- Closes the side of a welding robot's forearm over two motors and their leads, against spatter and knocks.
- Datum: the forearm's flat joint face, at its wrist end, on its centreline.
- Six M5 threads in that face: 12 mm from the end at ±61, 256 mm at ±55, 384 mm at ±57.
- The motors stand 18 and 22 mm out of the face, from 6 to 176 mm along it and to ±51 mm across.
- Bearing caps in front of them stand 25.5 and 29.5 mm out over the first 6 mm, and their screw heads, up to 28 mm out, reach 9 mm along.
- The forearm is about ±59 mm high at the wrist end and ±69 mm at the rear, 407 mm along. Over the first 26 mm a flange widens it to ±67 mm.
- The wrist housing's end lies at 0; a foam strip 1.5 mm thick shuts that seam and wants 1 mm.
- When the forearm rolls, fixed plates and screw heads of the elbow pass 410 mm along.
- 400 a year.

Hot spatter and hard use rule out thin plastic, so this is a shell in aluminium A356 with 4.5 mm walls. Sand casting suits 400 a year and a shape that tapers along its length.

The shell is 35 mm deep, with a further 4 mm bulge over the motors, which leaves them 8 to 16 mm of air on that side. It widens towards the rear with the forearm and ends at 407 mm, clear of the elbow's plates. Sides and ends have 1.5° of draft, and the outer edges are well rounded so that clamps slide off.

At the wrist end the motors leave only about 4 mm inside the wall, too little for a screw post. The first two screws therefore sit in lugs outside it. The other four go down posts inside. All heads bear 10 mm above the joint. The seats of the first two cut 2.8 mm into the side wall and leave 1.7 mm. That still stops spatter, but a shifted core would thin it further, so the wall is measured there on the first castings.

Besides the screws' holes and seats, only two faces are machined: the joint, and the wrist end, which is cut to leave 1 mm for the foam. The higher bearing cap comes within 1 mm of the shell's roof, and a sand casting can be out by that much. So the joint must be milled 30.5 ±0.5 mm from the inside of the roof, measured at the wrist end.

CAD program (CadQuery, mm):

```python
"""Forearm cover. The origin is the wrist's centre, and the brief's datum lies at (125, 130, 0): x points out of the joint face, y along the forearm to its rear, z across."""

import math
import cadquery as cq

CLEARANCE = {3: 3.4, 4: 4.5, 5: 5.5, 6: 6.6, 8: 9, 10: 11, 12: 13.5, 16: 17.5}
HEAD = {3: 5.5, 4: 7, 5: 8.5, 6: 10, 8: 13, 10: 16, 12: 18, 16: 24}
STOCK = 3
DRAFT = 1.5
GASKET = 1
COVER_WALL = 4.5
FOREARM_SEAM = 125
WRIST_JOINT = 130
FOREARM_END = 537
FOREARM_COVER_TOP = 160
SCREW_D, SCREW_GRIP = 5, 10
FOREARM_COVER_SCREWS = [(142, -61), (142, 61), (386, -55), (386, 55), (514, -57), (514, 57)]


def rect(length, width, radius, by=0.0):
    """A rounded rectangle, moved inward."""
    return cq.Sketch().rect(length - 2 * by, width - 2 * by).vertices().fillet(radius - by)


def forearm_outline(by=0.0):
    """The cover's outline along y and z, moved inward; its rear corners are rounded."""
    front = WRIST_JOINT - 30
    slope = (68 - 58.5) / (FOREARM_END - front)
    y0, y1 = front + by, FOREARM_END - by
    z0, z1 = (58.5 + slope * (y - front) - by * math.hypot(1, slope) for y in (y0, y1))
    return (
        cq.Sketch()
        .polygon([(y0, -z0), (y1, -z1), (y1, z1), (y0, z0), (y0, -z0)])
        .vertices(">X")
        .fillet(22 - by)
    )


def pad(outline, start, end, draft):
    """Lofts an outline between two levels of x; draft narrows it toward the end."""
    by = abs(end - start) * math.tan(math.radians(draft))
    return (
        cq.Workplane("YZ", origin=(start, 0, 0))
        .placeSketch(outline(0), outline(by).moved(cq.Location(cq.Vector(0, 0, end - start))))
        .loft(ruled=True)
    )


def forearm_cover_body(wall):
    body = pad(lambda by: forearm_outline(wall + by), FOREARM_SEAM - STOCK, FOREARM_COVER_TOP - wall, DRAFT)
    return body.faces(">X").edges().fillet(18 - wall)


def motor_bulge(inset, start, end):
    return pad(lambda by: rect(164, 72, 10, inset + by), start, end, 30).translate((0, 220, 0))


def forearm_cover_skin():
    seat_level = FOREARM_SEAM + SCREW_GRIP + 1
    skin = forearm_cover_body(0).union(motor_bulge(0, FOREARM_COVER_TOP - 1, FOREARM_COVER_TOP + 4))
    lug = pad(lambda by: rect(23, 12, 3, by), FOREARM_SEAM - STOCK, seat_level, DRAFT)
    for y, z in FOREARM_COVER_SCREWS[:2]:
        skin = skin.union(lug.translate((0, y + 1.5, z)))
    return skin


def forearm_cover_room():
    room = forearm_cover_body(COVER_WALL).union(
        motor_bulge(3, FOREARM_COVER_TOP - COVER_WALL - 1, FOREARM_COVER_TOP - 1)
    )
    boss = pad(lambda by: rect(18, 40, 8, by), FOREARM_COVER_TOP, FOREARM_SEAM - 5, DRAFT)
    for y, z in FOREARM_COVER_SCREWS[2:]:
        room = room.cut(boss.translate((0, y, z + math.copysign(11, z))))
    return room


cover = forearm_cover_skin().cut(forearm_cover_room())

# Trim to the seam and to the gasket at the wrist joint
cover = cover.intersect(
    cq.Workplane("XY", origin=(FOREARM_SEAM, WRIST_JOINT + GASKET, 0))
    .box(60, 430, 160, centered=(False, False, True))
)

# The clearance holes, with counterbores above the heads' seats
holes = (
    cq.Workplane("YZ", origin=(FOREARM_SEAM, 0, 0))
    .pushPoints(FOREARM_COVER_SCREWS)
    .circle(CLEARANCE[SCREW_D] / 2)
    .extrude(SCREW_GRIP)
)
seats = (
    cq.Workplane("YZ", origin=(FOREARM_SEAM + SCREW_GRIP, 0, 0))
    .pushPoints(FOREARM_COVER_SCREWS)
    .circle((HEAD[SCREW_D] + 1) / 2)
    .extrude(30)
)

result = cover.cut(holes).cut(seats)
```
